Background: the link between shoulder and elbow of a bench robot arm. The datum is the shoulder ring's face, z = 0, with x toward the elbow; the arm lies on the −z side.

Requirements:
- Shoulder ring: four 6-32 screws on a 40 mm circle at 45°; a 4 mm pilot dowel standing 2.4 proud on the axis; two 6 mm dowels standing 6 proud at y = ±28.
- Elbow actuator: 58 across, axis at x = 195, seated at z = 1. Its motor, 42.3 square and 34 long, hangs below the seat. Four 4-40 threads at (23.9, 6.5) from its axis, repeated every 90°, and four key slots beside them.
- A driver board and a cap need 13 mm behind the motor.
- A flat cable with a 9.8 × 4.5 plug enters near mid-length and leaves at the elbow.
- The forearm sweeps the space above z = 30.
- Moment about the shoulder axis: 3.9 N m held, 11 N m peak. Motor at 60 °C.
- 50 a year.

A hot motor sits inside, so the material is PETG. The arm is printed lying on a flat back at z = −46.6. Its bending about the shoulder axis then runs along the layers and doesn't pull them apart.

Between an 83 mm hub and a 58 mm elbow drum runs a 42 mm tube with a 32 mm bore. At the 11 N m peak a solid wall sees 11,000 × 21 / 101,000 = 2.3 MPa. The cable's inlet cuts through the wall on the side that bends most. The section left there sees 11,000 × 22.4 / 74,000 = 3.3 MPa, and up to three times that, 10 MPa, at the slot's ends; PETG yields at 40 MPa or so. The bore has a 45° roof and a short bridge, so it prints without supports. A 5 mm blend joins hub and tube.

The shoulder screws go in through deep bores from the back and clamp 3 mm of plastic under their washers. The two 6 mm dowels carry 11 / 0.056 = 196 N each, or 5.5 MPa.

In the drum a 42.7 mm square guide leads the motor in, with a groove for its leads. Four keys on the seat take the actuator's torque. The cable slots are 13 × 6 mm and pass the plug.

The part in FreeCAD (millimetres):

```python
"""Upper arm. The hub is drawn full: the printer makes it a shell round a light lattice."""

import math

import FreeCAD as App
import Part
from FreeCAD import Vector

UPPER_ARM = 195
ELBOW_FACE = 30  # axis 3 output face, sideways from that of axis 2
SCREW_6_HOLE = 3.8  # 6-32 x 3/8 in socket cap
SCREW_4_HEAD, SCREW_4_HOLE = 4.65, 3.2  # 4-40 x 3/8 in socket cap
WASHER_D = 7
DOWEL_4, DOWEL_6 = (4, 6, 3.6), (6, 12, 6)  # diameter, length, and the length that is pressed into an output ring
REAMED = 0.03  # a dowel's hole is reamed so much under size in the ring, and over size in the link
FIT = 0.2  # between printed pieces that push together
EDGE = 0.5  # lead-in and bed chamfers
WASHER_CLAMP = 3
WASHER_BORE = WASHER_D + 2 * FIT
LAYER = 0.2
NEMA_CORNER = 4.5
SHORT_NEMA_SIZE, SHORT_NEMA_LENGTH = 42.3, 34
LARGE_D, LARGE_BOLTS, LARGE_DOWEL_R = 83, 40, 28
MEDIUM_D, MEDIUM_BACK = 58, -29
MEDIUM_FIXING = (23.9, 6.5)
MEDIUM_KEYS = (23, 26, 4, 3, -6.8)  # inner, outer, wide, high, aside: four on a housing take the body's torque
MARK_W, MARK_DEEP, MARK_L = 1, 0.6, 4  # takes a 1 mm blade across the joint's gap
SHOULDER_MARKS = (0, -90)
CAP_FIT = 0.15
CATCH_Z = 14
BARB, BARB_RAMP = 0.6, 0.6  # the barb's back is a 45 degree ramp: the cap pulls off with about 10 N
SUNK_CAP, SUNK_SEAT = 2.2, 1  # a cap that lies flush: thickness, and width of its cone seat
BOARD_T = 1.6
SOCKET_Z = 4
POST_H = 6.2
CABLE_SLOT = (13, 6)  # passes the corners of the flat cable's plug by 0.35
GRIP_SEAT, GRIP_T, GRIP_LIP = (14.2, 7.2), 3, 1  # the slit rubber plug that holds the cable, behind the lip of a slot
ARM_BACK = -46.6
ARM_TUBE_D, ARM_TUBE_Z = 42, -21.6
HUB_ROUND, OVERHANG = 13, 52  # the hub's crown leaves its flat face at a slope that prints
ARM_BLEND = 5  # from the hub into the tube
FACET = 48  # slope of the facets beside a tube's flat back
ARM_BORE, ARM_BORE_START = 32, 24
ARM_INLET, ELBOW_CHANNEL = 85, 45  # the bus enters the tube, and the length of its way into the elbow
ELBOW_BORE, ELBOW_GUIDE, ELBOW_LUG = 25.6, 12, 4.6  # chamber, square motor guide and screw seats
ELBOW_OUTLET = 7.8  # the bus leaves the drum this far from its back
LEAD_GROOVE = (7, 3)  # width and depth: a motor's leads pass here as it goes in
ORIGIN, X, Y, Z = Vector(0, 0, 0), Vector(1, 0, 0), Vector(0, 1, 0), Vector(0, 0, 1)


def polar(r, angle):
    return (r * math.cos(math.radians(angle)), r * math.sin(math.radians(angle)))


def radial(angle):
    """A rotation that points z outward."""
    return App.Rotation(Z, angle) * App.Rotation(Y, 90)


def outline(points):
    return Part.Face(Part.makePolygon(points + [points[0]]))


def turned(*corners, start=0):
    """Half a section through the z axis, from (radius, height) corners, turned round from the angle start."""
    half = outline([Vector(r, 0, z) for r, z in corners])
    return half.revolve(ORIGIN, Z, 360).rotated(ORIGIN, Z, start)


def rod(d, low, high):
    return Part.makeCylinder(d / 2, high - low, Vector(0, 0, low))


def bar(x0, x1, wide, low, high):
    return Part.makeBox(x1 - x0, wide, high - low, Vector(x0, -wide / 2, low))


def around(shapes, start=0):
    """Four of each, round the z axis."""
    return [shape.rotated(ORIGIN, Z, start + 90 * k) for k in range(4) for shape in shapes]


def slot_prism(size, low, high):
    length, wide = size
    r = wide / 2
    x = length / 2 - r
    edges = [
        Part.LineSegment(Vector(-x, -r, low), Vector(x, -r, low)).toShape(),
        Part.Arc(Vector(x, -r, low), Vector(x + r, 0, low), Vector(x, r, low)).toShape(),
        Part.LineSegment(Vector(x, r, low), Vector(-x, r, low)).toShape(),
        Part.Arc(Vector(-x, r, low), Vector(-x - r, 0, low), Vector(-x, -r, low)).toShape(),
    ]
    return Part.Face(Part.Wire(edges)).extrude(Vector(0, 0, high - low))


def cable_slot(deep, place):
    """A mouth that passes the plug, and behind its lip the seat of a cable grip; z points out of the wall."""
    mouth = slot_prism(CABLE_SLOT, -GRIP_LIP, 2 * GRIP_LIP)
    seat = slot_prism(GRIP_SEAT, -deep, -GRIP_LIP)
    return [shape.transformed(place.toMatrix()) for shape in (mouth, seat)]


def bridged(hole, span, z):
    """Over a recess, two layers bridge across and then along, so that the hole's rim isn't printed in the air."""
    return [bar(-hole / 2, hole / 2, span, z, z + LAYER), bar(-hole / 2, hole / 2, hole, z, z + 2 * LAYER)]


def dowel_hole(dowel, y):
    """A hole by which a link slides onto one of the ring's dowels."""
    d, length, inside = dowel
    d += REAMED
    place = Vector(0, y, 0)
    return [
        Part.makeCylinder(d / 2, length - inside + FIT, place, -Z),
        Part.makeCone(d / 2 + 0.3, d / 2, 0.3, place, -Z),
    ]


def key(k):
    """A key that stands on z = 0, with a lead-in."""
    inner, outer, wide, high, aside = k
    lug = bar(inner, outer, wide, 0, high).translated(Vector(0, aside, 0))
    return lug.makeChamfer(EDGE, [e for e in lug.Edges if e.CenterOfMass.z > high - 0.01])


def side_mark(angle, r, low):
    return bar(r - MARK_DEEP, r + 1, MARK_W, low, low + MARK_L).rotated(ORIGIN, Z, angle)


def nema_outline(size, z):
    h = size / 2
    c = h - NEMA_CORNER
    corners = [(h, -c), (h, c), (c, h), (-c, h), (-h, c), (-h, -c), (-c, -h), (c, -h)]
    return outline([Vector(x, y, z) for x, y in corners])


def catch_groove(bore, inner_face, start=0):
    """For the barbs of a cap."""
    r = bore - CAP_FIT
    corners = [(r, -BARB_RAMP - 0.05), (r + BARB + 0.2, 0.2 * BARB_RAMP / BARB - 0.05), (r + BARB + 0.2, 0.5), (r, 2.2)]
    return turned(*[(radius, inner_face + CATCH_Z + z) for radius, z in corners], start=start)


def sunk_seat(bore, inner_face, start=0):
    seat = turned(
        (0, inner_face - SUNK_CAP),
        (bore + SUNK_SEAT, inner_face - SUNK_CAP),
        (bore + SUNK_SEAT, inner_face - SUNK_SEAT),
        (bore, inner_face),
        (0, inner_face),
        start=start,
    )
    return [seat, catch_groove(bore, inner_face, start)]


SOCKET_OVER_CAP = POST_H + BOARD_T - SOCKET_Z


def tube_outside(d, z, back, x):
    """A round tube about height z whose flat back, at height back, lies on the printer's bed."""
    r = d / 2
    touch = polar(r, FACET - 90)
    flat = (r - (z - back) * math.cos(math.radians(FACET))) / math.sin(math.radians(FACET))
    right, left = Vector(x, touch[0], z + touch[1]), Vector(x, -touch[0], z + touch[1])
    arc = Part.Arc(right, Vector(x, 0, z + r), left).toShape()
    lines = Part.makePolygon([left, Vector(x, -flat, back), Vector(x, flat, back), right])
    return Part.Face(Part.Wire([arc] + lines.Edges))


def tube_inside(d, z, x):
    """A bore with a 45 degree roof and a short bridge."""
    r = d / 2
    touch, roof = polar(r, 45), r + 0.6
    flat = r * math.sqrt(2) - roof
    right, left = Vector(x, touch[0], z + touch[1]), Vector(x, -touch[0], z + touch[1])
    arc = Part.Arc(right, Vector(x, 0, z - r), left).toShape()
    lines = Part.makePolygon([left, Vector(x, -flat, z + roof), Vector(x, flat, z + roof), right])
    return Part.Face(Part.Wire([arc] + lines.Edges))


def hub_section():
    """Drawn past the ring's face, so that the blend runs out there."""
    r, slope = LARGE_D / 2, math.radians(OVERHANG)
    crown = ARM_BACK + HUB_ROUND * math.sin(slope)
    edge = Vector(r - HUB_ROUND * (1 - math.cos(slope)), 0, ARM_BACK)
    top = Vector(r, 0, crown)
    middle = Vector(r - HUB_ROUND * (1 - math.cos(slope / 2)), 0, crown - HUB_ROUND * math.sin(slope / 2))
    lines = Part.makePolygon([top, Vector(r, 0, 2 * ARM_BLEND), Vector(0, 0, 2 * ARM_BLEND), Vector(0, 0, ARM_BACK), edge])
    return Part.Face(Part.Wire(lines.Edges + [Part.Arc(edge, middle, top).toShape()]))


ELBOW_SEAT = ELBOW_FACE + MEDIUM_BACK
ELBOW_CABLE = App.Placement(Vector(MEDIUM_D / 2 - EDGE, 0, ARM_BACK + ELBOW_OUTLET), radial(0) * App.Rotation(Z, 90))
ARM_CABLE = App.Placement(Vector(ARM_INLET, GRIP_LIP - ARM_TUBE_D / 2, ARM_TUBE_Z), radial(-90))  # z points out of the tube's side, toward -y

wide = CABLE_SLOT[0] / 2
guide, flats, bus = ELBOW_SEAT - ELBOW_GUIDE, SHORT_NEMA_SIZE / 2 + FIT, ARM_BACK + SUNK_CAP + SOCKET_OVER_CAP
to_elbow, to_fixing = Vector(UPPER_ARM, 0, 0), Vector(MEDIUM_FIXING[0], MEDIUM_FIXING[1], 0)
fixing_angle = math.degrees(math.atan2(MEDIUM_FIXING[1], MEDIUM_FIXING[0]))
lug = ELBOW_SEAT - ELBOW_LUG

# The elbow's chamber
chamber = turned(
    (0, ARM_BACK),
    (ELBOW_BORE, ARM_BACK),
    (ELBOW_BORE, guide - ELBOW_BORE + flats - 1),
    (flats - 1, guide),
    (0, guide),
    start=fixing_angle,
)
rooms = [nema_outline(2 * flats, ELBOW_SEAT - SHORT_NEMA_LENGTH - 1).extrude(Vector(0, 0, SHORT_NEMA_LENGTH + 1))]
rooms += sunk_seat(ELBOW_BORE, ARM_BACK + SUNK_CAP, fixing_angle)
fixing = [
    rod(SCREW_4_HOLE, lug, ELBOW_SEAT),
    rod(SCREW_4_HEAD + 0.5, ARM_BACK, lug),
    bar(-SCREW_4_HEAD, 0, SCREW_4_HEAD + 0.5, ARM_BACK, lug),
]
rooms += around([shape.translated(to_fixing) for shape in fixing])
rooms += cable_slot(2 * GRIP_T, ELBOW_CABLE)
channel = [(-wide, bus - 2), (wide, bus - 2), (wide, ARM_TUBE_Z - wide), (0, ARM_TUBE_Z), (-wide, ARM_TUBE_Z - wide)]
rooms.append(outline([Vector(-ELBOW_CHANNEL, y, z) for y, z in channel]).extrude(Vector(ELBOW_CHANNEL, 0, 0)))
groove = bar(0, flats + LEAD_GROOVE[1], LEAD_GROOVE[0], guide - ELBOW_BORE + flats - 1, ELBOW_SEAT)
rooms.append(groove.rotated(ORIGIN, Z, -90))
chamber = chamber.fuse(rooms).removeSplitter()

elbow = turned(
    (0, ARM_BACK),
    (MEDIUM_D / 2 - 1, ARM_BACK),
    (MEDIUM_D / 2, ARM_BACK + 1),
    (MEDIUM_D / 2, ELBOW_SEAT),
    (0, ELBOW_SEAT),
    start=180,
)

# Hub and tube, blended and then cut off at the ring's face
hub = hub_section().revolve(ORIGIN, Z, 360).rotated(ORIGIN, Z, 180)
tube = tube_outside(ARM_TUBE_D, ARM_TUBE_Z, ARM_BACK, 0).extrude(Vector(UPPER_ARM, 0, 0))
arm = hub.fuse(tube).removeSplitter()
arm = arm.makeFillet(ARM_BLEND, [e for e in arm.Edges if type(e.Curve) not in (Part.Line, Part.Circle)])
arm = arm.cut(Part.makeBox(2 * LARGE_D, 2 * LARGE_D, 3 * ARM_BLEND, Vector(-LARGE_D, -LARGE_D, 0)))

arm = arm.fuse(elbow.translated(to_elbow)).removeSplitter()
arm = arm.cut(chamber.translated(to_elbow))
bridges = around([shape.translated(to_fixing) for shape in bridged(SCREW_4_HOLE, SCREW_4_HEAD + 0.5, lug)])
arm = arm.cut([shape.translated(to_elbow) for shape in bridges])
keys = around([key(MEDIUM_KEYS)])
arm = arm.fuse([shape.translated(to_elbow + Vector(0, 0, ELBOW_SEAT)) for shape in keys])

bore_end = UPPER_ARM - MEDIUM_D / 2 - 1
arm = arm.cut(tube_inside(ARM_BORE, ARM_TUBE_Z, ARM_BORE_START).extrude(Vector(bore_end - ARM_BORE_START, 0, 0)))
bolt = [rod(WASHER_BORE, ARM_BACK, -WASHER_CLAMP), rod(SCREW_6_HOLE, -WASHER_CLAMP, 0)]
bolt += bridged(SCREW_6_HOLE, WASHER_BORE, -WASHER_CLAMP)
arm = arm.cut(around([shape.translated(Vector(LARGE_BOLTS / 2, 0, 0)) for shape in bolt], 45))
# The pilot and the two driving dowels
arm = arm.cut(dowel_hole(DOWEL_4, 0) + dowel_hole(DOWEL_6, LARGE_DOWEL_R) + dowel_hole(DOWEL_6, -LARGE_DOWEL_R))
arm = arm.cut(side_mark(SHOULDER_MARKS[1], LARGE_D / 2, -MARK_L))
arm = arm.cut(cable_slot(3 * GRIP_T, ARM_CABLE))

result = arm.removeSplitter()
Part.show(result)
```
